Each side of each stator coil needs insulation from the iron and from the coil of the next phase. Two sides on twelve coils make 24 pieces a motor, 480,000 a year.

Measure from the tooth's centreline and the motor's axis. The slot wall along the tooth is 5.8 mm from the centreline. The wall under the yoke is 53.2 mm from the axis. The one under the shoe is 42.3 mm from it at the tooth and slopes away to 39.6 mm at the shoe's tip. The fourth side is open: there the next coil begins, at a plane 15° from the centreline. The stack is 75 mm long. Over its last 6 mm at each end these three walls are plastic channels of the end caps. These are flat under the shoe too, and stand up to 0.06 mm further into the slot than 5.8, 42.3 and 53.2 mm. At each end the wire turns over a plastic saddle 2 mm high, and plastic cheeks stand beyond the shoe and yoke walls.

The coil is wound in place from the open side. Its heat, at about 115 °C, must pass out through this piece to the iron. Supply is 122 V from a switching amplifier.

Insulation here is also a thermal barrier, so it should be thin and lie flat on the iron. I use 0.2 mm PET film, cut on a steel-rule die and folded over a hot blade. It is drawn 0.06 mm off the tooth and yoke walls, to pass the end caps' channels; the winding's impregnating varnish has to fill that gap. Under the shoe it runs flat from channel to channel while the iron slopes away, up to 2.8 mm at the tip. Little heat leaves there, so the tooth and yoke walls have to carry it. PET is good to about 130 °C, which leaves some 15 K over the expected winding.

One strip wraps the coil's side completely. It lines the shoe, tooth and yoke walls. After winding, a flap from the yoke side closes along the 15° plane, over a 3 mm lap turned in from the shoe side. Neighbouring coils thus have two films between them all along the slot.

The film is 87 mm long, 6 mm beyond the stack at each end, so that wire leaving the slot is still covered. Only the panel against the tooth is shorter, 75.6 mm, because there the wire turns across the saddle and would crush a longer edge. Behind that edge the end cap's channel, 6 mm deep, keeps the wire from the iron. Folds have a 0.2 mm inside radius.

The part in CadQuery (millimetres):

```python
"""Slot liner. One film wraps a coil's side all round and from end to end, against the iron and against the next phase."""

import math
import cadquery as cq

TEETH = 12
STATOR_D = 122
STACK_L = 75
TOOTH_W = 10
SHOE_BACK = 41.5
YOKE_AT = 54
HALF_PITCH = 180 / TEETH
SEAM_SLOPE = math.tan(math.radians(HALF_PITCH))
LINER_T = 0.8
LINER_LEAN = 0.06
FILM_T, FILM_R, FILM_PLAY, FILM_LAP, FILM_OUT = 0.2, 0.2, 0.04, 3, 6
FILM_BACK_L = STACK_L + 0.6  # along the tooth it ends where the wire turns over the saddle


def film_line(inset=0):
    """The middle of a slot liner: lap, shoe, tooth, yoke, and the flap that closes it along the seam.

    An inset moves the line towards the coil, square to the film.
    """
    middle = LINER_T + LINER_LEAN + FILM_T / 2
    inner, outer, flank = SHOE_BACK + middle + inset, YOKE_AT - middle - inset, TOOTH_W / 2 + middle + inset
    drop = inset / math.cos(math.radians(HALF_PITCH))
    end = inset * math.sin(math.radians(HALF_PITCH))  # keeps the film's ends square
    seam = lambda u, layer: (u, u * SEAM_SLOPE - (layer + 0.5) * (FILM_T + FILM_PLAY) - drop)
    return [
        seam(SHOE_BACK + middle + FILM_LAP + end, 1),
        seam(inner, 1),
        (inner, flank),
        (outer, flank),
        seam(outer, 0),
        seam(SHOE_BACK + end, 0),
    ]


def round_corners(body, points, radius):
    """Fillet the upright edges that stand on the given points."""
    return (
        body.edges("|Z")
        .filter(lambda e: any(math.dist((e.Center().x, e.Center().y), p) < 0.01 for p in points))
        .fillet(radius)
    )


line = film_line()
outside, inside = film_line(-FILM_T / 2), film_line(FILM_T / 2)

liner = cq.Workplane("XY").polyline(outside + inside[::-1]).close().extrude(STACK_L / 2 + FILM_OUT, both=True)
liner = round_corners(liner, outside[1:-1], FILM_R + FILM_T)
liner = round_corners(liner, inside[1:-1], FILM_R)

ends = (
    cq.Workplane("XY")
    .pushPoints([(0, 0, side * (FILM_BACK_L / 2 + FILM_OUT)) for side in (-1, 1)])
    .box(STATOR_D, 2 * (line[2][1] + FILM_R + 2 * FILM_T), 2 * FILM_OUT, combine=False)
)

result = liner.cut(ends)
```
